To close the lower end of a gripper's air cylinder at up to 8 bar, this part sits in a 33 H7 bore and rests on a circlip whose upper face is 3.2 mm above the mounting face, the datum for all heights. The clip's lugs reach in to radius 11.95 mm. The bore is plain from 4.6 to 7.2 mm, then narrows to 32 mm in a cone at 30° to the axis; a 30.5 × 1.5 O-ring makes the seal. The piston stops on this part at 7.95 mm with a shoulder 12 to 19 mm across, and its 12 mm stem and screw head reach down to 2.05 mm. Nothing may touch the adapter plate at the mounting face. Yearly quantity: 500.

At 8 bar the air presses the cap onto its clip with π/4 × 33² × 0.8 = 684 N, an easy load for 6061-T6. It is turned from bar in two holdings and anodised.

The rim is 32.92 mm, a loose fit that the O-ring seals. The ring's groove runs from 4.7 to 6.7 mm above the mounting face, wholly in the plain part of the bore. Above it the rim tapers with the bore's cone but stays 0.3 mm short of it, so the cap can be pushed in far enough for the clip to snap home.

A 13 mm well, 6.3 mm deep, takes the piston's stem and clears the screw head by 0.4 mm. To make room for it the cap has a 20 mm boss below, which passes inside the clip's lugs and ends 0.3 mm short of the plate. The well's floor is 1.35 mm thick; under pressure it sees about 0.75 × 0.8 × 6.5² / 1.35² = 14 MPa.

The part in build123d (millimetres):

```python
"""Bottom cap: z = 0 is the face that rests on the circlip, 3.2 mm above the mounting face."""

import math
from build123d import *

EDGE_BREAK = 0.3
COAT = 0.03  # the body's fits are drawn as they are cut, that much wider than they finish
JAW_STROKE = 4.5
WEDGE_ANGLE = 40  # to the axis
HOOK_PLAY = 0.12  # play in the wedge hook through which the piston drives the gripper's jaws
JAW_REACH = JAW_STROKE + HOOK_PLAY / math.cos(math.radians(WEDGE_ANGLE))  # the stroke under air, and the hook's backlash
PISTON_STROKE = JAW_REACH / math.tan(math.radians(WEDGE_ANGLE))
BOSS_Z = 15.5
CAP_BORE_D, CAP_SEAT_Z, CONE_ANGLE = 33, 7.2, 30  # the cone stops the cap inward and leads the piston seal in
CLIP_Z = 2
CLIP_T = 1.2
CAP_BORE_CUT_D = CAP_BORE_D + COAT
CONE_SLOPE = math.tan(math.radians(CONE_ANGLE))
STEM_H = 2.7
DISH_Z = 4.7
PISTON_Z = BOSS_Z - PISTON_STROKE - DISH_Z  # closed
CAP_PLAY, CAP_END_PLAY = 0.08, 0.3  # the end play lets the circlip in; the air holds the cap on it
CAP_BOSS_D, CAP_BOSS_H = 20, 2.9
CAP_WELL_D, CAP_WELL_DEPTH = 13, 6.3  # takes the piston's stem and screw head
CAP_GROOVE_D, CAP_GROOVE_W, CAP_GROOVE_Z = 30.6, 2, 2.5  # the whole groove lies in the plain bore, past the lead-in
CAP_D = CAP_BORE_D - CAP_PLAY
CAP_Z = CLIP_Z + CLIP_T
CAP_H = PISTON_Z + STEM_H - CAP_Z
CAP_CONE_Z = CAP_SEAT_Z + (CAP_BORE_CUT_D - CAP_D) / 2 / CONE_SLOPE - CAP_END_PLAY - CAP_Z
CAP_TOP_D = CAP_D - 2 * (CAP_H - CAP_CONE_Z) * CONE_SLOPE
TOP = (Align.CENTER, Align.CENTER, Align.MAX)

with BuildPart() as cap:
    with BuildSketch(Plane.XZ):
        Polygon(
            (0, -CAP_BOSS_H), (CAP_BOSS_D / 2 - EDGE_BREAK, -CAP_BOSS_H), (CAP_BOSS_D / 2, EDGE_BREAK - CAP_BOSS_H),
            (CAP_BOSS_D / 2, 0), (CAP_D / 2, 0), (CAP_D / 2, CAP_CONE_Z), (CAP_TOP_D / 2, CAP_H), (0, CAP_H), align=None)
        with Locations((CAP_GROOVE_D / 2, CAP_GROOVE_Z)):
            Rectangle(CAP_D, CAP_GROOVE_W, align=(Align.MIN, Align.CENTER), mode=Mode.SUBTRACT)
    revolve(axis=Axis.Z)
    with Locations((0, 0, CAP_H)):
        Cylinder(CAP_WELL_D / 2, CAP_WELL_DEPTH, align=TOP, mode=Mode.SUBTRACT)

result = cap.part
```
